On the roof of a pool robot a ring is turned by hand through 120 degrees, from off to on. I need the fixed surround that holds this ring down and shows its positions.

Heights start at the tops of four bosses on the dry housing, 6.2 mm across, with pilot holes for 2.9 mm screws. They stand at 45, 135, 225 and 315 degrees on a 46 mm radius. The ring's foot is 65 mm across and its top lies at 5.05 mm. Above that the ring is 54.6 mm across its ribs. It points to 120 degrees when off and to 240 degrees when on.

The roof panel comes over it later. Its opening is 73 mm across, its outer face lies at 7.0 mm round the opening and at 7.8 mm beyond a radius of 43 mm, and its underside at 5.6 mm. The bosses should not be seen from outside.

A spring pushes the ring up with up to 6.5 N, and a hand may pull with 50 N. Sun and pool water reach it. 30,000 a year.

It lies in full sun, so I choose ASA, injection moulded.

The flange is a ring 72 mm across and 7.5 mm high, so it stands 0.5 mm above the roof panel's sunken edge and stays 0.3 mm below its main face. All round it has 0.5 mm of room in the opening. Its top is 2.3 mm thick and reaches inward to a radius of 27.8 mm. That covers the turning ring's foot with 0.15 mm of play above it, and leaves 0.5 mm round the ribs.

If 50 N bears on only a quarter of the lip, with a 3.5 mm lever, the bending stress is 175 / 46 = 4 MPa.

The ears that carry the flange are the weaker spot. If that pull lies beside one ear, the ear takes about 50 x (1/4 + 30 / (2 x 43)) = 30 N, and 7 mm lie between the ring's wall and the screw head. Were the ear free to tilt at the wall, its stress would be 210 / 5.3 = 40 MPa; the stiff ring brings that down to roughly half. ASA yields at about 45 MPa, and at less when hot from the sun. So the ears hold such a pull, but they set the limit, not the lip.

Four ears, 2 mm thick and 8 mm wide, run out to the bosses, with 3.3 mm holes. Ears and screw heads stay below the panel's underside, so nothing shows from outside.

Nine raised dots on the top mark the travel in 15 degree steps. The two at 120 and 240 degrees are larger, 3.3 mm against 1.6 mm, so off and on can be felt with wet hands.

The model, in FreeCAD:

```python
"""Switch flange. z = 0 bears on the tops of the dry housing's four bosses."""

import math
import FreeCAD as App
import Part
from FreeCAD import Vector

PANEL_Z = 209
RING_D = 54
RING_TURN = 120
FLANGE_D, FLANGE_SCREW_R, FLANGE_SEAT = 72, 46, 201.5
SMALL = (2.9, 2.3, 3.3, 6.2)
UP = Vector(0, 0, 1)


def sin(degrees):
    return math.sin(math.radians(degrees))


def cos(degrees):
    return math.cos(math.radians(degrees))


def tan(degrees):
    return math.tan(math.radians(degrees))


def polar(r, degrees):
    return r * cos(degrees), r * sin(degrees)


def peg(at, way, d, length, draft=0):
    """A boss, pin or hole of diameter d at its root."""
    if draft:
        return Part.makeCone(d / 2, d / 2 - length * tan(draft), length, Vector(*at), way)
    return Part.makeCylinder(d / 2, length, Vector(*at), way)


def turned(*steps):
    """A section in (radius, z), revolved about z."""
    points = [Vector(x, 0, z) for x, z in steps]
    face = Part.Face(Part.makePolygon(points + [points[0]]))
    return face.revolve(Vector(0, 0, 0), UP, 360)


r, top = FLANGE_D / 2, PANEL_Z - FLANGE_SEAT
flange = turned((r - 2.3, 0), (r + 0.1, 0), (r, top - 0.6), (r - 0.6, top), (RING_D / 2 + 0.8, top), (RING_D / 2 + 0.8, top - 2.3), (r - 2.5, top - 2.3))

# ears
a, b = Vector(FLANGE_SCREW_R - 14, -4, 0), Vector(FLANGE_SCREW_R, -4, 0)
c, d = Vector(FLANGE_SCREW_R, 4, 0), Vector(FLANGE_SCREW_R - 14, 4, 0)
outline = Part.Wire([
    Part.LineSegment(a, b).toShape(),
    Part.Arc(b, Vector(FLANGE_SCREW_R + 4, 0, 0), c).toShape(),
    Part.LineSegment(c, d).toShape(),
    Part.LineSegment(d, a).toShape(),
])
ear = Part.Face(outline).extrude(Vector(0, 0, 2))
ear = ear.cut(peg((0, 0, -1), UP, 2 * (r - 1), 4))
ear = ear.cut(peg((FLANGE_SCREW_R, 0, -1), UP, SMALL[2], 4))
ears = [ear.rotated(Vector(0, 0, 0), UP, angle) for angle in range(45, 360, 90)]

marks = range(180 - RING_TURN // 2, 181 + RING_TURN // 2, 15)
pegs = []
for angle in marks:
    size, height = (3.6, 0.9) if angle in (marks[0], marks[-1]) else (1.9, 0.6)
    pegs.append(peg((*polar(31.5, angle), top - 0.2), UP, size, height, 35))

result = flange.multiFuse(ears + pegs).removeSplitter()
Part.show(result)
```
